Ends the downward travel of a robot's vertical shaft: it is fixed near the shaft's top and lands on a rubber-like ring.

- Shaft 16 mm dia, hollow; its last 6 mm are threaded M15 x 1
- A ring nut on that thread backs the part from above. Its 3 mm flange lies on the part, with its top level with the shaft's end; its 20 mm boss reaches 3 mm down into the part
- Damper ring below: 32 mm outside, 18 mm inside
- The part passes through a 42 mm hole in a cover during assembly and service
- The drive can press it down with 400 N; it moves at up to 1 m/s
- Must come off without marking the shaft
- 200 a year

The ring nut takes the thrust, so the collar only has to sit firmly and spread the blow. A split clamp does that without marking the shaft, and it is turned from 6061 to keep the moving mass low.

It is 34 mm across: the whole 32 mm damper is covered, and 4 mm remains all round in the 42 mm hole, or 2 mm at the clamp screw's head. The height is 14 mm. From above, a 21 mm recess 3.5 mm deep takes the nut's boss with room to spare, so the nut's flange bears on the collar's top face. The remaining 10.5 mm of bore grips the plain shaft.

A 1.5 mm slit opens one side. An M4 screw crosses it 11.5 mm from the axis, which leaves just over 1 mm between its hole and the bore. The thread is in the collar itself, so there is no nut to lose.

The model, in build123d:

```python
"""Top collar."""

from build123d import *

LEAD_IN = 0.5
CLEARANCE = {3: 3.4, 4: 4.5, 5: 5.5, 6: 6.6, 10: 11}
QUILL_D = 16
QUILL_THREAD_L = 6
COLLAR_D = 34
COLLAR_H = 14
COLLAR_SLIT = 1.5
COLLAR_SCREW_X = 11.5
COLLAR_SEAT_Y = 8
CAP_H = 3
CAP_BOSS_D = 20


def facing(point, way):
    return Plane(point, z_dir=way).location


def chamfered(profile):
    """A profile of (diameter, z) or (diameter, z, chamfer), with its chamfers drawn."""
    points = []
    for k, (d, z, *size) in enumerate(profile):
        for other in (profile[k - 1], profile[(k + 1) % len(profile)]) if size else ():
            way = Vector((other[0] - d) / 2, other[1] - z).normalized() * size[0]
            points.append((d + 2 * way.X, z + way.Y))
        if not size:
            points.append((d, z))
    return points


def turned(profile):
    with BuildPart() as p:
        with BuildSketch(Plane.XZ):
            Polygon(*[(d / 2, z) for d, z in chamfered(profile)], align=None)
        revolve(axis=Axis.Z)
    return p.part


def bore(d, depth, lead_in=0):
    """A flat-bottomed hole, down from each place."""
    mouth = [(d + 2 * lead_in, 0), (d, -lead_in)] if lead_in else [(d, 0)]
    add(turned([(0, 0), *mouth, (d, -depth), (0, -depth)]), mode=Mode.SUBTRACT)


def clamp_screw_hole(d, x, z, seat, head_d, reach):
    """Across a slit on the plane y = 0: the head's seat and a clear hole on the +y side, the thread on the other."""
    with Locations(facing((x, reach, z), (0, 1, 0))):
        bore(head_d, reach - seat)
        bore(CLEARANCE[d], reach)
        bore(d, 2 * reach)


def collar_profile():
    recess, floor = CAP_BOSS_D + 1, COLLAR_H + CAP_H - QUILL_THREAD_L - 0.5
    return [(QUILL_D, 0, LEAD_IN), (COLLAR_D, 0, LEAD_IN), (COLLAR_D, COLLAR_H, LEAD_IN), (recess, COLLAR_H, LEAD_IN), (recess, floor), (QUILL_D, floor)]


with BuildPart() as p:
    add(turned(collar_profile()))
    Box(COLLAR_D, COLLAR_SLIT, COLLAR_H, align=(Align.MIN, Align.CENTER, Align.MIN), mode=Mode.SUBTRACT)
    clamp_screw_hole(4, COLLAR_SCREW_X, COLLAR_H / 2, COLLAR_SEAT_Y, 8, COLLAR_D / 2)

result = p.part
```
